- Job: take the pull of a carrying handle off a thin front wall and lead it into the case's side walls.
- Datum: middle of the front wall's lower edge, on its inner face. X right, Z up, mm.
- The front wall is steel sheet, 1.2 thick and 78.5 high, raised to 109 or more from x -68.5 to x 75.5. The side walls' inner faces are 317.6 apart.
- Handle brackets: M4 screws through the wall at x ±56.5, z 28 and z 50.
- A strap post's M4 stud also comes through, at x -154, z 37.
- Worst load: 300 N forward, shared by the two brackets.
- Room: z 15 to 65, and 25 behind the wall.
- The case is welded, then painted. Indoor use, 10 a year.

Each bracket pulls with 150 N, 102 mm from the nearer side wall, so the bending moment is 15.3 N m. Where the wall drops to 78.5 high, at x -68.5, the moment is still 13.5 N m. Flat 1.2 mm sheet of that height has a section modulus of only 19 mm³ and would see about 720 MPa. It needs depth behind it.

A U-channel gives that from the same 1.2 mm DC01, laser cut and bent twice. It is 38 mm high with flanges 18 mm deep. At the bracket holes its section modulus is about 196 mm³, so the stress is near 80 MPa, even without counting the wall.

The web lies flat on the wall for spot welding. At 317.6 mm long, the channel reaches both side walls and is welded there. The 4.5 mm holes match the handle's and strap post's screws, which clamp wall and channel together.

CAD program (FreeCAD, mm):

```python
"""Handle channel. Spot welded behind the front wall, it leads the handle's pull into the side walls"""

import FreeCAD as App
import Part
from FreeCAD import Vector

CLEAR = {3: 3.4, 4: 4.5, 5: 5.5, 6: 6.6}
BACK = Vector(0, 1, 0)


def pair(x, y, middle=0):
    """Two points, left and right of a middle line."""
    return [(middle - x, y), (middle + x, y)]


WIDTH = 320
CASE_T = 1.2
CASE_BEND = 2 * CASE_T  # outside radius
STRAP_POST = (-154, 37)
HANDLE_X = 56.5
HANDLE_Z = 39
HANDLE_FIXINGS = (-11, 11)
CHANNEL_W, CHANNEL_FLANGE = 38, 18
HANDLE_SCREWS = [p for z in HANDLE_FIXINGS for p in pair(HANDLE_X, HANDLE_Z + z)]


def holes(shape, points, d):
    """Holes through the web, at points (x, z)."""
    return shape.cut([Part.makeCylinder(d / 2, 3 * CASE_T, Vector(x, -CASE_T, z), BACK) for x, z in points])


def block(length, inset, radius):
    """A block as long as the channel, inset from its outside, with its two long front edges rounded."""
    width = CHANNEL_W - 2 * inset
    box = Part.makeBox(length, CHANNEL_FLANGE, width, Vector(-length / 2, inset, HANDLE_Z - width / 2))
    front = [e for e in box.Edges if abs(e.Length - length) < 1e-6 and abs(e.CenterOfMass.y - inset) < 1e-6]
    return box.makeFillet(radius, front)


length = WIDTH - 2 * CASE_T
channel = block(length, 0, CASE_BEND).cut(block(length, CASE_T, CASE_BEND - CASE_T))
channel = holes(channel, HANDLE_SCREWS + [STRAP_POST], CLEAR[4])

result = channel.removeSplitter()
Part.show(result)
```
